- Holds a water hose away from a cleaning robot, so that the machine never drives over it.
- Datum: the vertical swivel axis, at the boom's height.
- Inner end: joins an upright aluminium sleeve round that axis, 54 mm across, from 34 mm below the boom's height to 21 above.
- Outer end: at 769 mm, closed by a plastic collar with a plug 34.8 mm across and 15 long. An M3 thread opens in the plug's underside, 8 mm from the tube's end.
- The hose, 15 mm outside, comes from a joint above the boom and must leave through the collar.
- An aerial and a beacon reach up to 40 mm below the boom's axis.
- The hose pulls down at the tip with 40 N.
- One per robot, 300 a year; sun and water.

A tube is both beam and hose guard. The collar's plug asks for a 35 mm bore, and 38 × 1.5 mm tube of 6061 has it. It passes 21 mm above the beacon and aerial.

At the sleeve the load bends it by 40 N × 742 mm = 29.7 N m. The section's 1510 mm³ makes that 20 MPa, low enough for aluminium softened by welding. The tip sinks about 3 mm.

The tube is sawn, and its inner end is milled to the sleeve's 54 mm round, so the weld has an even gap. The hose lies on top at first and enters through a slot 76 × 20 mm, centred 420 mm out. The slot is only in the upper side; at its inner end the bending is down to 15.5 N m, about 18 MPa in the cut section. A 3.4 mm hole underneath takes the collar's screw.

Rain and spray run in at the slot, and in a tube without a drain they stand between the sleeve and the collar's plug. Two 5 mm holes in the underside, 45 and 745 mm out, let them out near both ends. At the inner one the bending stress is 19 MPa, and three times that at the hole's edge, 58 MPa, is still within what the softened aluminium bears.

The part in OpenSCAD (millimetres):

```openscad
// Boom tube.

$fn = 96;

BOOM_D = 38;
BOOM_WALL = 1.5;
BOOM_END = 769;
BOOM_SLOT = [420, 76, 20];  // middle, length, width
COLLAR_SCREW_Z = -8;
BOOM_DRAINS = [45, 745];
DRAIN_D = 5;
SLEEVE_D = 54;
CLEAR_3 = 3.4;

BOOM_START = 18;

module slot_overall(length, width) {
    hull()
        for (side = [-1, 1])
            translate([side * (length - width) / 2, 0])
                circle(d = width);
}

module hole_down(x, d) {
    translate([x, 0, -BOOM_D])
        cylinder(d = d, h = BOOM_D);
}

module boom_tube() {
    difference() {
        translate([BOOM_START, 0, 0])
            rotate([90, 0, 90])
                linear_extrude(BOOM_END - BOOM_START)
                    difference() {
                        circle(d = BOOM_D);
                        circle(r = BOOM_D / 2 - BOOM_WALL);
                    }

        cylinder(d = SLEEVE_D, h = 2 * BOOM_D, center = true);  // coped to the sleeve

        // the hose goes in here
        translate([BOOM_SLOT[0], 0, 0])
            linear_extrude(BOOM_D)
                slot_overall(BOOM_SLOT[1], BOOM_SLOT[2]);

        hole_down(BOOM_END + COLLAR_SCREW_Z, CLEAR_3);

        for (x = BOOM_DRAINS)
            hole_down(x, DRAIN_D);  // what runs in at the slot leaves here
    }
}

boom_tube();
```
